A coin capacitor, 11.5 mm across in a metal can, is soldered over the diodes on a toy's circuit board, and its flat face stands only 0.9 mm off the board. Something must keep the can from shorting the parts under it at up to 9 V, without fouling the capacitor's two pins, which are 0.25 mm thick and stand 5.0 mm either side of the centre. It goes on before the capacitor is soldered and must stay in place by itself; 30,000 a year.

At 9 V any sound film insulates, so handling and height decide. Polyester film 0.1 mm thick takes up a ninth of the 0.9 mm gap and is cut flat on a steel-rule die. An adhesive back holds it to the can while the capacitor is soldered.

The outline follows the can's 11.5 mm diameter, to cover as much of the face as possible. Two straight cuts, 9.0 mm apart, keep it off the pins: their inner faces are 4.875 mm from the centre, which leaves 0.375 mm on each side for placing by hand. The shape is the same after half a turn, so it can't go on the wrong way round.

The model, in CadQuery:

```python
"""Insulator."""

import cadquery as cq

CAP_D = 11.5
FILM_T, FILM_W = 0.1, 9.0

result = (
    cq.Workplane("XY")
    .circle(CAP_D / 2)
    .extrude(FILM_T)
    .intersect(cq.Workplane("XY").rect(FILM_W, 2 * CAP_D).extrude(FILM_T))
)
```
